Right half of a toy helicopter's body. Closed on the left half by a child's hands, it traps the rotor mast and the skid frame.

Datum: mast axis at the skids' soles, on the middle plane; x toward the tail, z up, in mm.
- The left half has five pins, 2 mm across and 2.2 long, at (x, z) = (-44, 18.6), (-14, 35.5), (24, 24), (53, 25.9) and (87, 27).
- Mast: 4 mm, turning freely; collar 7 mm, z 24 to 27; foot 9.6 mm, up to z 11.6. Fitting the rotor pushes it down with about 25 N.
- Rotor: hub from z 49.8, blades from z 53.
- Skid hoops, 4.6 wide, cross at x = -29 and 18, with tops at z 12.3. Each has a hook 4 wide, z 14 to 15.8, reaching 4.3 from its hoop's centre, away from the mast.
- Glazing is added as stickers.
- A weak motor carries it, so keep it light.
- 50,000 a year.

Splitting the body on the mast's plane lets each half be moulded in ABS with a straight pull, and lets half bores close round the mast without a screw.

The half is about 159 mm long and 16.5 deep at the cabin. I hollow it to about 2 mm at belly and sides, because every gram loads the motor. The outside is lofted through sections that lean inward for draft.

Two ribs, 1.4 mm thick, have half bores of 4.25 mm just below and above the collar, with 0.3 mm to spare on each side. The lower one takes the push when the rotor goes on.

Arched tunnels let the skid hoops in, and a ledge under each hook keeps the frame from dropping out. The tunnels leave the hoops only 0.1 mm a side, so the frame can't slide fore and aft.

Five sockets with three crush ribs each grip the pins. The deeper bosses are cored to avoid sink marks. Flat-curved seats are cut for the windows, since film bends only one way.

The model, in CadQuery:

```python
"""Right shell."""

import math
import cadquery as cq

PLAY, CRUSH, RIB_W = 0.1, 0.2, 0.5  # a push fit has play at its walls, and holds by sharp ribs that the peg crushes
END_FLOAT = 0.3
FUSELAGE = [
    (-52, 18.5, 21, 1.2, 19.7, 2, 2), (-51, 16.3, 22.6, 4, 19.3, 2, 2), (-48, 13.8, 24.2, 7.3, 18.5, 2, 2),
    (-44, 11.8, 25.4, 9.8, 17.5, 2.2, 2), (-39, 10, 27, 12, 17, 2.3, 2), (-33, 8.6, 32.8, 14, 16.5, 2.4, 2),
    (-27, 7.7, 38.5, 15.3, 16.5, 2.5, 2.1), (-19, 7, 39.5, 16.1, 18, 2.6, 2.8), (-6, 6.6, 39, 16.5, 20, 2.6, 3.4),
    (8, 7, 38, 15.8, 21, 2.6, 3.4), (18, 8.5, 36.5, 13.5, 23, 2.4, 3), (27, 12.5, 34, 10, 24.5, 2.2, 2.6),
    (37, 18, 31.5, 6, 26, 2, 2.4), (56, 20.5, 30.5, 4.6, 26, 2, 2.4), (84, 23.5, 29.5, 2.5, 27, 2, 2.4)]
ROOF = [
    (-29, 37.5, 39, 1.2, 38.2, 2, 2), (-27.5, 36.3, 39.8, 5.5, 38, 2, 2), (-23, 35, 41, 10.3, 37.2, 2, 2),
    (-15, 33.7, 41.5, 13.4, 36.3, 2, 2), (-3, 32.7, 40.8, 14.8, 35.4, 2, 2), (10, 31.7, 39.4, 14, 34.4, 2, 2),
    (20, 30.6, 37.4, 11.6, 33.2, 2, 2), (28, 29.4, 35, 8.8, 31.8, 2, 2), (38, 27.8, 32.6, 6, 30, 2, 2),
    (56, 27, 31.5, 4.9, 29, 2, 2), (83, 26.6, 30.6, 3.1, 28.5, 2, 2)]
COWL = [
    (-14, 33, 40, 2, 37, 2, 2), (-12, 30, 42.4, 5.5, 37, 2, 2), (-6, 28, 44.6, 9, 37, 2, 2.3), (4, 27, 45.2, 10.3, 36, 2, 2.4),
    (14, 26, 44, 9.6, 35, 2, 2.4), (23, 26, 39.8, 6.8, 33, 2, 2.2), (28, 27, 35.6, 3.5, 31.5, 2, 2), (29, 29, 33, 1.2, 31, 2, 2)]
FAIRING = [
    (-24, 38, 39.8, 1.2, 39, 2, 2), (-23, 37.6, 41.4, 3.6, 39.2, 2, 2), (-19, 37.6, 42.6, 6, 39.4, 2, 2.6),
    (-10, 38, 42.8, 6.4, 39.8, 2, 2.6), (-5, 39, 42, 4, 40.4, 2, 2)]
CABIN_ROOM = [
    (-50, 18, 21, 2, 19.4, 2, 2), (-48, 16, 22.3, 4.8, 18.8, 2, 2), (-44, 13.6, 23.5, 7.7, 17.8, 2.3, 2),
    (-39, 11.8, 25.2, 10, 17, 2.3, 2), (-35, 10.8, 27.3, 11.4, 16.4, 2.3, 2), (-31, 10, 31.4, 12.1, 15.6, 2.3, 2),
    (-27, 9.5, 35.2, 13, 16, 2.5, 2), (-23, 9.1, 38.8, 13.3, 17, 2.7, 2), (-19, 8.9, 40.6, 13.6, 17.5, 2.7, 2.3),
    (-13, 8.6, 40.6, 14.2, 18, 2.6, 2.7), (-6, 8.6, 40.5, 14.5, 19, 2.7, 2.7), (2, 8.8, 39.6, 14, 19.5, 2.8, 2.9),
    (10, 9.2, 38.6, 12.5, 20.8, 3, 3.4), (18, 10.6, 36.6, 10.6, 22.1, 2.8, 3.4), (27, 14.9, 33.7, 7.6, 24, 2.5, 2.4),
    (32, 17.7, 32.2, 5.3, 25, 2.2, 2.7), (37, 19.9, 31, 3.8, 25.6, 2.3, 2.9), (56, 22.4, 29.7, 2.7, 26, 2.2, 3.1),
    (78, 24.7, 29, 1.1, 26.8, 2.2, 3)]
COWL_ROOM = [
    (-11.5, 33, 40, 2.5, 37, 2, 2), (-6, 31, 42.8, 7.1, 37, 2, 2.3), (4, 30, 43.5, 8.6, 36, 2, 2.4),
    (14, 29, 42.2, 7.8, 35, 2, 2.4), (23, 29, 37.8, 4.8, 33, 2, 2.2), (26, 29.5, 33.5, 2.5, 31.5, 2, 2)]
BULKHEAD_XS, SEAM_X, SEAM_W, SEAM_DEPTH = (30, 53), 30, 0.6, 0.25  # the boom is set off from the cabin by a seam
INTAKE_X, INTAKE_Z, INTAKE_L, INTAKE_H, INTAKE_Y = -6.2, 42, 4.6, 2.6, 4.4  # an air intake in each cheek of the cowl
FIN = [(75, 29.5), (94.5, 45), (107, 44), (98.5, 29), (99.5, 26.5), (97, 24.5), (99, 13.5), (90, 10)]
FIN_R, FIN_HALF, FAN_X, FAN_Z, FAN_D, FAN_HALF = 1, 1.5, 87, 27, 16, 3.6
STABILISER_X, STABILISER_Z, STABILISER_SPAN = 68, 25.5, 11
SHELL_PINS, SHELL_PIN_D, SHELL_PIN_L = [(-44, 18.6), (-14, 35.5), (24, 24), (53, 25.9), (FAN_X, FAN_Z)], 2, 2.2
SOCKET_CORES = (7.2, 9.5, 8, 0, 0)  # how deep each socket's boss is cored
WINDOWS = {
    "screen": ([(-31, 38), (-22.5, 33.8), (-31.5, 22.3), (-41, 28.5)], (-25.8, 0, 20), (1, 0, 0.926), 13.7),
    "door": ([(-18.5, 33), (-4.5, 32.5), (-6.5, 20.5), (-27, 21)], (-14.3, -11.8, 22.6), (1, 0.085, -0.038), 27.4),
    "rear": ([(-2, 32.3), (12, 31.3), (10, 21), (-4, 20.4)], (3.3, -13.3, 23.6), (1, -0.089, 0.135), 28.8)}
WINDOW_R = 1.2
REAR_WINDOW_R = 8.5
MAST_BORE = 4.25
FOOT_D = 9.6
COLLAR_Z = 24
COLLAR_H = 3
NECK_D = 11
NECK_TOP = 47.4
HOOP_XS = (-29, 18)
HOOP_W = 4.6
HOOP_T = 3
HOOP_Z = 9.3
HOOK_W, HOOK_Z, HOOK_T, HOOK_REACH = 4, 14, 1.8, 2
LEDGE_X, LEDGE_W, LEDGE_H, LEDGE_PLAY = 2.8, 2.4, 6, 0.15  # each skid hook lies on a ledge in both shells; x counts from its hoop


def outline(points, radius, y=0):
    """A closed profile through corner points (x, z), with rounded corners."""
    corners = [cq.Vector(u, v, 0) for u, v in points]
    profile = cq.Workplane("XZ", origin=(0, y, 0))
    for i, corner in enumerate(corners):
        back = (corners[i - 1] - corner).normalized()
        ahead = (corners[(i + 1) % len(corners)] - corner).normalized()
        half = back.getAngle(ahead) / 2
        start = corner + back * (radius / math.tan(half))
        middle = corner + (back + ahead).normalized() * (radius / math.sin(half) - radius)
        end = corner + ahead * (radius / math.tan(half))
        profile = profile.lineTo(start.x, start.y) if i else profile.moveTo(start.x, start.y)
        profile = profile.threePointArc((middle.x, middle.y), (end.x, end.y))
    return profile.close()


def round_post(x, z, d0, d1, y0, y1):
    """A round boss or hole along y, d0 across at y0 and d1 at y1."""
    way = cq.Vector(0, math.copysign(1, y1 - y0), 0)
    return cq.Workplane(obj=cq.Solid.makeCone(d0 / 2, d1 / 2, abs(y1 - y0), cq.Vector(x, y0, z), way))


def block(x, z, length, width, y0, y1, draft=0):
    """A square boss of that size at y0, which narrows toward y1 by its draft."""
    height = y1 - y0
    less = height * math.tan(math.radians(draft))
    return cq.Workplane("XY", origin=(x, y0, z)).wedge(
        length, height, width, less, less, length - less, width - less, centered=(True, False, True))


def crush_ribs(x, z, across, length, count):
    """Ribs along y whose crests face the socket's axis; they run out toward y = 0."""
    diagonal = RIB_W * math.sqrt(2)
    spots = cq.Workplane("XZ", origin=(x, 0.9, z)).polarArray((across - CRUSH + diagonal) / 2, 0, 360, count)
    ribs = spots.polygon(4, diagonal).extrude(0.9 - length)
    return ribs.union(spots.polygon(4, diagonal).extrude(0.6, taper=16))


def push_socket(x, z, across, depth, ribs):
    """The room of a socket from its mouth at y = 0: lead-in, drafted walls and crush ribs."""
    size, draft = across + PLAY, 2 * depth * math.tan(math.radians(0.55))
    return (
        round_post(x, z, size + draft, size, 0, depth)
        .union(round_post(x, z, size + 0.6, size, 0, 0.3))
        .cut(crush_ribs(x, z, across, depth, ribs))
    )


def half_section(x, z0, z1, half, crest, below, above):
    """A cross-section from keel to ridge; it starts just past the parting plane and leans in for draft."""
    fine = []
    for k in range(201):
        turn = math.pi * k / 200
        power, reach = (below, z0 - crest) if k < 100 else (above, z1 - crest)
        out = math.sin(turn) ** (2 / power) if 0 < k < 200 else 0
        fine.append(cq.Vector(x, (half + 0.3) * out - 0.3, crest + reach * (1 - 0.05 * out) * abs(math.cos(turn)) ** (2 / power)))
    run = [0]
    for a, b in zip(fine, fine[1:]):
        run.append(run[-1] + (b - a).Length)
    points = [fine[0]]
    for k in range(1, 12):
        s = run[-1] * k / 12
        i = max(j for j, r in enumerate(run) if r <= s)
        points.append(fine[i] + (fine[i + 1] - fine[i]) * ((s - run[i]) / (run[i + 1] - run[i])))
    points.append(fine[-1])
    ways = [cq.Vector(0, way, 0.06).normalized() * (run[-1] / 12) for way in (1, -1)]
    curve = cq.Edge.makeSpline(points, tangents=ways, parameters=list(range(13)), scale=False)
    return cq.Wire.assembleEdges([curve, cq.Edge.makeLine(points[-1], points[0])])


def even(rows, count):
    """Rows at even steps, on curves that pass through the given ones and never overshoot them."""
    steps = [math.hypot(b[0] - a[0], max(abs(v - u) for u, v in zip(a[1:4], b[1:4]))) for a, b in zip(rows, rows[1:])]
    rates = [[(v - u) / h for u, v in zip(a, b)] for a, b, h in zip(rows, rows[1:], steps)]
    slopes = [rates[0], *([2 * p * q / (p + q) if p * q > 0 else 0 for p, q in zip(a, b)] for a, b in zip(rates, rates[1:])), rates[-1]]
    out = []
    for i in range(count):
        s, k = i * sum(steps) / (count - 1), 0
        while k < len(steps) - 1 and s > steps[k]:
            s, k = s - steps[k], k + 1
        t, h = s / steps[k], steps[k]
        out.append([(1 + 2 * t) * (1 - t) ** 2 * a + t * (1 - t) ** 2 * h * p + t * t * (3 - 2 * t) * b + t * t * (t - 1) * h * q
                    for a, b, p, q in zip(rows[k], rows[k + 1], slopes[k], slopes[k + 1])])
    return out


def hull(rows, count, grow=0):
    """The +y half of a smooth body through rows, grown by so much all round."""
    rows = [[x, z0 - grow, z1 + grow, half + grow, *rest] for x, z0, z1, half, *rest in even(rows, count)]
    rows[0][0], rows[-1][0] = rows[0][0] - grow, rows[-1][0] + grow
    body = cq.Workplane(obj=cq.Solid.makeLoft([half_section(*r) for r in rows]))
    return body.intersect(cq.Workplane("XY").box(400, 100, 200, centered=(True, False, True)))


def cabin_room(grow=0):
    return hull(CABIN_ROOM, 40, grow).union(hull(COWL_ROOM, 14, grow))


def window_cylinder(name):
    _, point, way, radius = WINDOWS[name]
    way = cq.Vector(*way).normalized()
    seam = way.cross(cq.Vector(0, -1, 0) if name == "screen" else cq.Vector(0, 0, 1))
    return cq.Workplane(cq.Plane(cq.Vector(*point) - way * 40, seam, way)).circle(radius).extrude(80)


def window_prism(name):
    corners = WINDOWS[name][0]
    y = -20 if name == "screen" else 8
    corner = cq.selectors.NearestToPointSelector((corners[2][0], y + 20, corners[2][1]))
    return (
        cq.Workplane("XZ", origin=(0, y, 0)).polyline(corners).close().extrude(-40)
        .edges(cq.selectors.StringSyntaxSelector("|Y") - corner).fillet(WINDOW_R)
        .edges(corner).fillet(REAR_WINDOW_R if name == "rear" else WINDOW_R)
    )


def hoop_tunnel(x, wall):
    """The arch that a skid hoop passes through; with a wall, the rib round it."""
    width, top = HOOP_W + 0.2 + 2 * wall, HOOP_Z + HOOP_T + 0.1 + wall
    arch = outline([(x - width / 2, 0), (x + width / 2, 0), (x + width / 2, top), (x - width / 2, top)], 1.9 + wall)
    wider = outline([(x - width / 2 - 0.3, 0), (x + width / 2 + 0.3, 0), (x + width / 2 + 0.3, top + 0.3), (x - width / 2 - 0.3, top + 0.3)], 2.2 + wall, 18)
    return cq.Workplane(obj=cq.Solid.makeLoft([arch.val(), wider.val()], True))


def hook_side(x, play=0):
    """A skid hook seen from the side; it points away from the mast."""
    way, half, z0 = math.copysign(1, x), HOOP_W / 2 + play, HOOP_Z + 0.1
    points = [(-half, z0), (half, z0), (half + 0.1, HOOK_Z - play), (half + HOOK_REACH, HOOK_Z - play), (half + HOOK_REACH, HOOK_Z + HOOK_T + play), (-0.4 - play, HOOK_Z + HOOK_T + play), (-half, HOOP_Z + HOOP_T - 1)]
    return cq.Workplane("XZ").polyline([(x + way * u, z) for u, z in points]).close()


def body_skin():
    """The right half of the body, still solid."""
    skin = hull(FUSELAGE, 40).union(hull(ROOF, 24)).union(hull(COWL, 18)).union(hull(FAIRING, 12))
    slab = cq.Workplane("YZ", origin=(SEAM_X - SEAM_W / 2, 0, 0)).rect(40, 100).extrude(SEAM_W)
    skin = skin.cut(slab.cut(hull(FUSELAGE, 40, -SEAM_DEPTH)).cut(hull(ROOF, 24, -SEAM_DEPTH)))
    intake = (
        cq.Workplane(cq.Plane((INTAKE_X, INTAKE_Y, INTAKE_Z), (1, 0, 0), (0, 1, 0)))
        .slot2D(INTAKE_L, INTAKE_H, -20)
        .extrude(6, taper=-2)
    )
    return skin.cut(intake)


def shell_half(boss_d):
    """The right half of the body, with bosses that wide for its pins or sockets."""
    fittings = block(0, COLLAR_Z - END_FLOAT - 0.7, 10, 1.4, 0, 17, -0.7)
    fittings = fittings.union(block(0, COLLAR_Z + COLLAR_H + END_FLOAT + 0.7, 10, 1.4, 0, 17, -0.7))
    for x, z in SHELL_PINS[:4]:
        fittings = fittings.union(round_post(x, z, boss_d, boss_d + 0.4, 0, 16))
    for x in BULKHEAD_XS:
        fittings = fittings.union(block(x, 26, 1, 20, 0.3, 10.3, -0.7))
    for x in HOOP_XS:
        fittings = fittings.union(hoop_tunnel(x, 1.2))
        ledge_z = HOOK_Z - LEDGE_PLAY - LEDGE_H / 2
        fittings = fittings.union(block(x + math.copysign(LEDGE_X, x), ledge_z, LEDGE_W, LEDGE_H, 0, 17, -0.7))
    fittings = fittings.intersect(cabin_room(0.5))

    neck = (
        cq.Workplane("XZ")
        .polyline([(0, 43), (NECK_D / 2, 43), (NECK_D / 2, NECK_TOP - 0.8), (NECK_D / 2 - 0.6, NECK_TOP - 0.2), (MAST_BORE / 2, NECK_TOP), (0, NECK_TOP)])
        .close()
        .revolve(180, (0, 0, 0), (0, 1, 0))
    )
    fin = outline(FIN, FIN_R).extrude(-FIN_HALF, taper=25)
    exhaust = (
        block(16, 38.6, 7, 3.6, 4, 9.8, 4)
        .cut(cq.Workplane("XZ", origin=(16, 9.8, 38.6)).rect(4, 1.2).extrude(0.6, taper=4))
        .rotate((16, 0, 38.6), (16, 1, 38.6), 14)
    )
    trim = (
        neck.union(fin)
        .union(round_post(FAN_X, FAN_Z, FAN_D + 1, FAN_D - 0.6, 0, FAN_HALF - 0.6))
        .cut(round_post(FAN_X, FAN_Z, 10.4, 9.4, FAN_HALF - 0.6, FAN_HALF - 1.6))
        .union(block(STABILISER_X, STABILISER_Z, 8, 2.4, 2.4, STABILISER_SPAN, 2))
        .union(exhaust)
    )

    shell = (
        body_skin()
        .union(trim)
        .union(round_post(FAN_X, FAN_Z, 5.4, 4.6, 0, FAN_HALF + 0.3))
        .cut(cabin_room())
        .union(fittings)
        .cut(cq.Workplane("XY", origin=(0, 0, 15)).circle(MAST_BORE / 2).extrude(NECK_TOP + 1 - 15))
        .cut(cq.Workplane("XY").circle((FOOT_D + 0.6) / 2).extrude(12))
    )
    for x in HOOP_XS:
        shell = shell.cut(hoop_tunnel(x, 0))
        shell = shell.cut(hook_side(x, 0.1).extrude(-(HOOK_W / 2 + 0.1)))
    for name in WINDOWS:
        shell = shell.cut(window_prism(name).cut(window_cylinder(name)))
    return shell


shell = shell_half(SHELL_PIN_D + 2.2)
for (x, z), depth in zip(SHELL_PINS, SOCKET_CORES):
    shell = shell.cut(push_socket(x, z, SHELL_PIN_D, SHELL_PIN_L + 0.3, 3))
    if depth:
        shell = shell.cut(round_post(x, z, 1.7, 1.55, SHELL_PIN_L + 0.3, depth))

result = shell
```
